- Joins the two belt stages that turn a robot's tool.
- Datum: the lower face of the large wheel; up is positive.
- Above it, all on Ø10 bores: the wheel (17.5 mm, 3 mm keyway), a bearing ring (6), a spacer (20) and a second ring (6). A washer of 1.6 and an M8 lock nut 9.2 high close the stack.
- Below: a pinion with a Ø8 bore and a 2 mm keyway, from −18.5 to −2, then a 1.5 mm washer and the same lock nut.
- The pinion's belt must not climb off its upper end. The belt's back runs at Ø19.
- Belt pulls at the peak: 300 N at −10.5, 97 N the opposite way at 5. Torque 2.6 N m, reversing.
- 400 a year, indoors.

The pinion overhangs the lower bearing, whose middle is at 20.5, by 31 mm. The belt's 300 N bends the Ø10 shaft there with 300 × 31 / 98 = 95 MPa, which C45 takes with reserve. I turn it from bar, mill two key seats and blacken it.

Between wheel and pinion I leave a collar, Ø21 and 2 mm thick. It is the shoulder for both stacks and also the pinion's upper belt flange. A collar of Ø20 wouldn't hold the belt safely: its rim would stand 0.5 mm above the belt's back, but the 0.5 mm chamfer on its lower edge would use that up, and the flat face would end at Ø19, level with the back. Ø21 takes the flat face to Ø20, 0.5 mm above the back.

The Ø10 part ends 0.5 mm short of its stack, so the nut clamps the rings and not the shaft. The M8 ends are 13 mm long, enough for washer and lock nut, with a relief groove where each thread runs out. The lower end is one diameter throughout, so the pinion slides on over the thread.

CAD program (build123d, mm):

```python
"""Countershaft. z = 0 is the pinion's lower face, 18.5 below the wheel's lower face; up is +z.

Names that end in _Z or _TOP are heights in the robot's arm, where the pinion's lower face is at 33.
"""

from collections import namedtuple
from build123d import *

Turned = namedtuple("Turned", "outside inside")  # rows of (diameter, from, to) along z
Pulley = namedtuple("Pulley", "teeth start face play")  # play: of its grooves round the belt's tooth
Key = namedtuple("Key", "w length at sunk to")  # to: the keyway's floor, from the axis
LEAD_IN = 0.5
SLIP = 0.04  # half of it comes off the lower end's diameter, so that the pinion slides on
LOW_BELT_Z, HIGH_BELT_Z = 33, 51.5  # undersides of the pulleys' teeth
COUNTER_SHOULDER, COUNTER_FLANGE_D, COUNTER_FLANGE_T = HIGH_BELT_Z - LOW_BELT_Z, 21, 2  # the countershaft's collar is the pinion's upper flange; inside its chamfer it is flat to 20, and the belt's back runs at 19
COUNTER_PINION = Pulley(18, 0, COUNTER_SHOULDER - COUNTER_FLANGE_T, 0.08)
COUNTER_D = 10
COUNTER_BEARING_W = 6
SPACER_H = 20
WHEEL_H = 17.5
WHEEL_TOP = HIGH_BELT_Z + WHEEL_H
COUNTER_BEARING_Z = (WHEEL_TOP, WHEEL_TOP + COUNTER_BEARING_W + SPACER_H)
COUNTER_TOP = COUNTER_BEARING_Z[1] + COUNTER_BEARING_W
COUNTER_THREAD_AT = COUNTER_TOP - 0.5 - LOW_BELT_Z
COUNTER_THREAD, COUNTER_THREAD_L, COUNTER_RELIEF, RELIEF_W = 8, 13, 6.2, 2
PINION_BORE, PINION_KEY = COUNTER_THREAD, Key(2, 12, 9, 1.2, 5)  # a nut draws the pinion against the collar, with a washer that is its lower flange
COUNTERSHAFT = Turned(
    [
        (PINION_BORE - SLIP / 2, -COUNTER_THREAD_L, COUNTER_PINION.face), (COUNTER_FLANGE_D, COUNTER_PINION.face, COUNTER_SHOULDER),
        (COUNTER_D, COUNTER_SHOULDER, COUNTER_THREAD_AT), (COUNTER_THREAD, COUNTER_THREAD_AT, COUNTER_THREAD_AT + COUNTER_THREAD_L),
    ],
    [],
)
COUNTER_RELIEFS = [(COUNTER_RELIEF, z, z + RELIEF_W) for z in (0, COUNTER_THREAD_AT)]
COUNTER_KEY = Key(3, 8, COUNTER_SHOULDER + 7, 1.8, 6.4)
COUNTER_KEYS = [(PINION_KEY, PINION_BORE), (COUNTER_KEY, COUNTER_D)]


def stepped(rows, inside=False, lead_in=LEAD_IN):
    """(radius, z) along turned steps, with a lead-in on every corner that stands out."""
    way, points = -1 if inside else 1, []
    for k, (d, low, high) in enumerate(rows):
        ends = []
        for near in (k - 1, k + 1):
            step = way * (d - rows[near][0]) / 2 if 0 <= near < len(rows) else 99
            ends.append(max(0, min(lead_in, step / 2, (high - low) / 4)))
        r = d / 2
        points += [(r - way * ends[0], low), (r, low + ends[0])] if ends[0] else [(r, low)]
        points += [(r, high - ends[1]), (r - way * ends[1], high)] if ends[1] else [(r, high)]
    return points


def half_section(points):
    with BuildSketch(Plane.XZ) as section:
        with BuildLine():
            Polyline(*points, close=True)
        make_face()
    return section.sketch


def lathe_section(turned, lead_in=LEAD_IN):
    inside = stepped(turned.inside, True, lead_in) or [(0, turned.outside[0][1]), (0, turned.outside[-1][2])]
    return half_section(stepped(turned.outside, False, lead_in) + inside[::-1])


def key_seat(key, shaft):
    with BuildSketch(Plane.YZ.offset(shaft / 2 - key.sunk)) as seat:
        with Locations((0, key.at)):
            SlotOverall(key.length, key.w, rotation=90)
    return seat.sketch


with BuildPart() as shaft:
    revolve(lathe_section(COUNTERSHAFT), Axis.Z)
    for relief in COUNTER_RELIEFS:
        revolve(lathe_section(Turned([(COUNTER_THREAD + 1, *relief[1:])], [relief]), 0), Axis.Z, mode=Mode.SUBTRACT)
    for key, d in COUNTER_KEYS:
        extrude(key_seat(key, d), key.w, mode=Mode.SUBTRACT)

result = shaft.part
```
